Each wheel of a 1,100 kg site machine steers about an upright pin that is fixed to the wheel's knuckle. Take the seat of the lower thrust washer as zero. Above it come a 2 mm washer of 38 mm bore and 52 mm outside, a 120 mm sleeve with two 35 mm bushes, and a second such washer. A loose cap, 52 mm across and 6 mm thick, closes the top and is held by an M12 × 25 bolt. The knuckle plate, 20 mm thick with a 30.25 mm hole, has its top face at −22 mm. The wheel loads the pin with 5.4 kN upward, 135 mm to the side, together with 2.7 kN sideways and 2 kN lengthwise at the ground, 458 mm below zero. Grease and slurry surround it. Yearly need: 480.

Bending decides this pin. Sideways, 5.4 kN × 135 mm and 2.7 kN × 458 mm add up to 1.97 kN m; with 0.92 kN m lengthwise the total is 2.2 kN m. On the 34.94 mm journal that is about 520 MPa. S355 would yield, so the bar is 42CrMo4, bought quenched and tempered to 650 MPa. It is turned, and preheated for welding.

A 52 mm collar, 22 mm high, stands on the knuckle plate and gives the washer its full seat. It also spreads the moment over a wide weld instead of the 30 mm spigot alone. The 1.5 mm fillet at the journal's root eases the stress there and still fits inside the washer's 38 mm bore.

The journal is 124.3 mm long: sleeve, two washers and 0.3 mm of play, so tightening the cap can't clamp the steering. The M12 thread is 24 mm deep, more than the 19 mm the bolt reaches.

CAD program (build123d, mm):

```python
"""Kingpin."""

from math import hypot
from build123d import *

Z = Vector(0, 0, 1)
CUT = Mode.SUBTRACT
KNUCKLE_Z = 416
KNUCKLE_T = 20
AXLE_Z = 520
PIVOT_FIT = 34.94
SLEEVE_L = 120
THRUST_T = 2
END_PLAY = 0.3
CAP_THREAD = (24, 32)
JOURNAL_L = SLEEVE_L + 2 * THRUST_T + END_PLAY
SLEEVE_Z = AXLE_Z - SLEEVE_L / 2
KING_SPIGOT = 30
KING_FILLET = 1.5
KING_COLLAR = SLEEVE_Z - THRUST_T - KNUCKLE_Z - KNUCKLE_T
CAP_D = 52


def outline(*corners):
    """A flat shape through (u, v) or (u, v, radius) corners."""
    if sum(a[0] * b[1] - b[0] * a[1] for a, b in zip(corners, corners[1:] + corners[:1])) < 0:
        corners = corners[::-1]
    with BuildSketch() as shape:
        Polygon(*[c[:2] for c in corners], align=None)
        for radius in sorted({c[2] for c in corners if len(c) > 2 and c[2]}):
            places = [c[:2] for c in corners if c[2:] == (radius,)]
            fillet([v for v in shape.vertices() if any(hypot(v.X - x, v.Y - y) < 1e-5 for x, y in places)], radius)
    return shape.sketch


def boss(d, way, length, *starts, mode=Mode.ADD):
    """Round bars that run from each start along way."""
    with Locations([Location(Plane(start, z_dir=way)) for start in starts]):
        Cylinder(d / 2, length, align=(Align.CENTER, Align.CENTER, Align.MIN), mode=mode)


def holes(d, way, depth, *starts):
    boss(d, way, depth, *starts, mode=CUT)


def turned(*corners, mode=Mode.ADD):
    """A body of revolution about z through (radius, z) corners."""
    revolve(Plane.XZ * outline(*corners), Axis.Z, mode=mode)


def cap_thread(z):
    """The M12 hole for a cap screw in the end of a 35 mm pin."""
    holes(12, -Z, CAP_THREAD[0], (0, 0, z))
    holes(10.2, -Z, CAP_THREAD[1], (0, 0, z))


KING_FOOT = -KING_COLLAR - KNUCKLE_T
KINGPIN_PROFILE = [(0, KING_FOOT), (KING_SPIGOT / 2 - 1, KING_FOOT), (KING_SPIGOT / 2, KING_FOOT + 1), (KING_SPIGOT / 2, -KING_COLLAR), (CAP_D / 2, -KING_COLLAR), (CAP_D / 2, 0), (PIVOT_FIT / 2, 0, KING_FILLET), (PIVOT_FIT / 2, JOURNAL_L - 1), (PIVOT_FIT / 2 - 1, JOURNAL_L), (0, JOURNAL_L)]

with BuildPart() as part:
    turned(*KINGPIN_PROFILE)
    cap_thread(JOURNAL_L)

result = part.part
```
